Design the middle strip of the robot's cover, from windscreen over roof to tail; 60 a year, near flames and hose spray. No mould money.

Its side edges meet the flanks and skirts at these outside corners, given as y rearward / z up / half width, in mm: -342/515/231, -295/633/167, -205/668/172, -80/682/203, 45/695/172, 440/695/143, 475/657/202, 516/497/240, 516/426/365, 516/398/358. Its front edge, at the first of these, is welded to the deck.

It carries, on the centre line:
- camera post at y -22: four M6 on a 68 square and a 30 mm lead hole, with a beam beneath that takes the load
- light bar at y -185: M6, 190 apart
- beacon at y 320: M6, 32 apart, and a lead
- aerial at y 405: M6, 30 apart, and a lead
- stop button, 22 mm, halfway up the rear slope
- two M6 screws to the hull at x ±200, z 430

Between these corners every surface can be flat, so the strip needs no mould. I cut it from one sheet of DC01 and fold it six times into seven faces. Joining separate plates would put six welded seams across the top, where water lies and grinding shows.

The sheet is 1.5 mm thick. That is enough for lamps and aerials, since the beam carries the camera post, and steel stands the heat that would soften a plastic shell. The folds stiffen the faces.

The blank is about 1.2 m long and 0.73 m wide at the tail. It is folded from its ends inward, so the part already bent stays clear of the press.

All holes are laser cut in the flat: 6.6 mm for the M6 screws, 30 mm for the post's lead, 12 mm for the two smaller leads and 22.3 mm for the stop button. Coating follows after the cover is welded.

CAD program (build123d, mm):

```python
"""Cover top."""

import math
from build123d import *

SIDES = (-1, 1)  # right, left
X, Y, Z = Vector(1, 0, 0), Vector(0, 1, 0), Vector(0, 0, 1)
CUT = Mode.SUBTRACT
CLEAR = {3: 3.4, 4: 4.5, 5: 5.5, 6: 6.6, 8: 9, 10: 11, 12: 13.5}
TAIL_Y = 514.5
NOSE_X = (142, 274)
TAIL_SCREWS = [(s * 200, 430) for s in SIDES]
COVER_T = 1.5
CREASE, DECK_SLOPE, DECK_END = (-342, 515), 0.29, -460
ROOF_Z, ROOF_Y, ROOF_FRONT, BROW, BACK_TOP = 695, (45, 440), (-205, 668), (-295, 633), (475, 657)
WAIST_X, WAIST_FRONT, WAIST_TAIL_Z, SKIRT_X, SKIRT_DROP, SKIRT_FRONT = 240, -270, 497, 365, 71, -158
COVER_Y = TAIL_Y + COVER_T
NOTCH = [(NOSE_X[0], DECK_END), (NOSE_X[0], -440), (100, -372)]
POST_Y = -22
POST_SCREWS = 68
POST_HOLE = 24  # in the post's foot, for the camera's lead; the cover's hole is 6 wider
LIGHT_BAR_Y, LIGHT_BAR_SCREWS = -185, 190
BEACON_Y, BEACON_SCREWS, POLE_Y, POLE_SCREWS = 320, 32, 405, 30


def corners(width, depth):
    return [(a * width / 2, b * depth / 2) for a in SIDES for b in SIDES]


def at(origin, z=Z, x=None):
    """A place whose z axis points along z."""
    return Location(Plane(origin, x_dir=x, z_dir=z))


def bore(d, depth, *places):
    """Flat-bottomed holes, each down the z axis of its place."""
    with Locations(*places):
        Cylinder(d / 2, depth, align=(Align.CENTER, Align.CENTER, Align.MAX), mode=CUT)


def normal(facet):
    return sum((a.cross(b) for a, b in zip(facet, facet[1:] + facet[:1])), Vector()).normalized()


def facets(inside, *polygons):
    """Flat faces of a sheet, turned so that they look away from the point inside."""
    polygons = [[Vector(*p) for p in polygon] for polygon in polygons]
    return [f if normal(f).dot(sum(f, Vector()) / len(f) - Vector(*inside)) > 0 else f[::-1] for f in polygons]


def lay_out(faces, t, beside=(), r=None):
    """Each face is folded from an earlier one, at an inner radius of r, or t. Gives the flat parts that are left between
    folds and weld seams, and the folds as (parent, child, start, end, angle)."""
    sides = lambda face: list(zip(face, face[1:] + face[:1]))
    shared = {}
    for i, face in enumerate(faces):
        for k, (a, b) in enumerate(sides(face)):
            for j, other in enumerate([*faces, *beside]):
                if any((p - b).length + (q - a).length < 0.01 for p, q in sides(other)):
                    n, m = normal(face), normal(other)
                    shared.setdefault((i, k), (j, math.atan2(n.cross(m).dot((b - a).normalized()), n.dot(m))))
    edge_of = {(i, j): k for (i, k), (j, _) in shared.items()}
    parents = {j: min(i for i, other in edge_of if other == j) for j in range(1, len(faces))}
    bent = {(i, edge_of[i, j]) for pair in parents.items() for i, j in (pair, pair[::-1])}
    flats, folds = [], []
    for i, face in enumerate(faces):
        n, lines = normal(face), []
        for k, (a, b) in enumerate(sides(face)):
            way, angle = (b - a).normalized(), shared.get((i, k), (0, 0))[1]
            back = ((r or t) + t * (angle > 0)) * math.tan(abs(angle) / 2) if (i, k) in bent else t * math.tan(max(angle, 0) / 2) + 0.05 * ((i, k) in shared)
            lines.append((a + n.cross(way) * back, way))
        flats.append([[b + v * ((a - b).cross(u).dot(n) / v.cross(u).dot(n))] for (a, u), (b, v) in zip(lines[-1:] + lines, lines)])
    for j, i in parents.items():
        k, m = edge_of[i, j], edge_of[j, i]
        corner = lambda f, v: flats[f][v % len(flats[f])]
        start, way = corner(i, k)[-1], (corner(i, k + 1)[0] - corner(i, k)[-1]).normalized()
        low, high = max(start.dot(way), corner(j, m + 1)[0].dot(way)), min(corner(i, k + 1)[0].dot(way), corner(j, m)[-1].dot(way))
        for f, v, step, stop in ((i, k, -1, low), (i, k + 1, 1, high), (j, m + 1, 1, low), (j, m, -1, high)):
            tip = corner(f, v)[0]
            if abs(stop - tip.dot(way)) > 1e-6 and (f, (v - (step < 0)) % len(flats[f])) not in bent:  # a slanted corner is eased back to the fold's end
                corner(f, v)[:] = [tip + way * (stop - tip.dot(way)), tip + (corner(f, v + step)[0] - tip).normalized() * 10][::step]
        folds.append((i, j, *[start + way * (stop - start.dot(way)) for stop in (low, high)], shared[i, k][1]))
    return [[p for corner in flat for p in corner] for flat in flats], folds


def folded(faces, t, beside=(), r=None):
    """The flats and folds of a sheet whose outside lies on the faces."""
    flats, folds = lay_out(faces, t, beside, r)
    solids = [Solid.extrude(Face(Wire.make_polygon(flat)), normal(flat) * -t) for flat in flats]
    for i, _, a, b, angle in folds:
        n = normal(flats[i])
        axis = Axis(a - n * (t + (r or t)), b - a) if angle > 0 else Axis(a + n * (r or t), a - b)
        solids.append(Solid.revolve(Face(Wire.make_polygon([a, b, b - n * t, a - n * t])), math.degrees(abs(angle)), axis))
    return solids[0].fuse(*solids[1:], tol=1e-4)


def on_plane(three, y, z):
    """The point at y and z on the plane through three points."""
    n = (three[1] - three[0]).cross(three[2] - three[0])
    return Vector(three[0].X - (n.Y * (y - three[0].Y) + n.Z * (z - three[0].Z)) / n.X, y, z)


def sided(s, *points):
    return [Vector(s * p.X, p.Y, p.Z) for p in (Vector(*q) for q in points)]


def both(*points):
    """A face that is symmetric about the middle, from its left half."""
    return sided(1, *points) + sided(-1, *points)[::-1]


def deck_z(y):
    return CREASE[1] + DECK_SLOPE * (y - CREASE[0])


def tail(x, z, y=TAIL_Y):
    return at((x, y, z), Y)


ROOF_RISE = Vector(0, ROOF_Y[0] - ROOF_FRONT[0], ROOF_Z - ROOF_FRONT[1]).normalized()


def on_roof(y, x=0):
    """A place on the roof's forward slope."""
    return at((x, y, ROOF_Z + (y - ROOF_Y[0]) * ROOF_RISE.Z / ROOF_RISE.Y), X.cross(ROOF_RISE), X)


waist_tail, waist_front = Vector(WAIST_X, COVER_Y, WAIST_TAIL_Z), Vector(WAIST_X, WAIST_FRONT, deck_z(WAIST_FRONT))
eave_front, brow, ridge_front = on_roof(-80, 203).position, Vector(167, *BROW), Vector(172, ROOF_Y[0], ROOF_Z)
flank, cheek = (waist_tail, waist_front, eave_front), (waist_front, eave_front, brow)
eave_tail = on_plane(flank, *BACK_TOP)
ridge_tail = on_plane((eave_front, ridge_front, eave_tail), ROOF_Y[1], ROOF_Z)
temple, jaw = on_plane(cheek, *ROOF_FRONT), on_plane(cheek, *CREASE)
skirt_out = Vector(SKIRT_X - WAIST_X, 0, -SKIRT_DROP)
skirt_tail = waist_tail + skirt_out
skirt_front = waist_tail + (waist_front - waist_tail) * ((COVER_Y - SKIRT_FRONT) / (COVER_Y - WAIST_FRONT)) + skirt_out
deck_tip = Vector(NOSE_X[1], DECK_END, deck_z(DECK_END))
bow = (skirt_front, deck_tip, deck_tip - Z)
rim_front = on_plane(bow, -198, 416)
rim = (skirt_tail, skirt_front, rim_front)
rim_tail = on_plane(rim, COVER_Y, 398)  # the cover's lower edge stays this high to clear the tracks under the skirts
MIDDLE = (0, 100, 400)
TOP = facets(MIDDLE, both(ridge_front, ridge_tail), both(ridge_front, eave_front, temple), both(temple, brow), both(brow, jaw),
             both(ridge_tail, eave_tail), both(eave_tail, waist_tail), both(waist_tail, skirt_tail, rim_tail))
FLANKS = {s: facets(MIDDLE, sided(s, waist_tail, waist_front, eave_front, eave_tail), sided(s, eave_tail, eave_front, ridge_front, ridge_tail),
                    sided(s, waist_front, jaw, brow, temple, eave_front)) for s in SIDES}
SKIRTS = {s: facets(MIDDLE, sided(s, waist_tail, skirt_tail, skirt_front, waist_front), sided(s, waist_front, skirt_front, deck_tip),
                    sided(s, skirt_tail, rim_tail, rim_front, skirt_front), sided(s, skirt_front, rim_front, deck_tip - Z * 52, deck_tip)) for s in SIDES}
DECK = facets(MIDDLE, both(jaw, waist_front, deck_tip, *[(x, y, deck_z(y)) for x, y in NOTCH]))
SKIN = TOP + DECK + [f for s in SIDES for f in FLANKS[s] + SKIRTS[s]]
STOP_PLACE = at((0, *tuple((waist_tail + eave_tail) / 2)[1:]), normal(TOP[5]), X)
POST_PLACE, LIGHT_BAR_PLACE, BEACON_PLACE, POLE_PLACE = on_roof(POST_Y), on_roof(LIGHT_BAR_Y), Pos(0, BEACON_Y, ROOF_Z), Pos(0, POLE_Y, ROOF_Z)
POST_SCREW_PLACES = [POST_PLACE * Pos(*p) for p in corners(POST_SCREWS, POST_SCREWS)]
FITTING_SCREW_PLACES = [place * Pos(s * span / 2, 0) for place, span in ((LIGHT_BAR_PLACE, LIGHT_BAR_SCREWS), (BEACON_PLACE, BEACON_SCREWS), (POLE_PLACE, POLE_SCREWS)) for s in SIDES]

with BuildPart() as top:
    add(folded(TOP, COVER_T, SKIN))
    bore(CLEAR[6], COVER_T, *POST_SCREW_PLACES, *FITTING_SCREW_PLACES, *[tail(*p, COVER_Y) for p in TAIL_SCREWS])
    bore(POST_HOLE + 6, COVER_T, POST_PLACE)
    bore(12, COVER_T, BEACON_PLACE, POLE_PLACE)
    bore(22.3, COVER_T, STOP_PLACE)

result = top.part
```
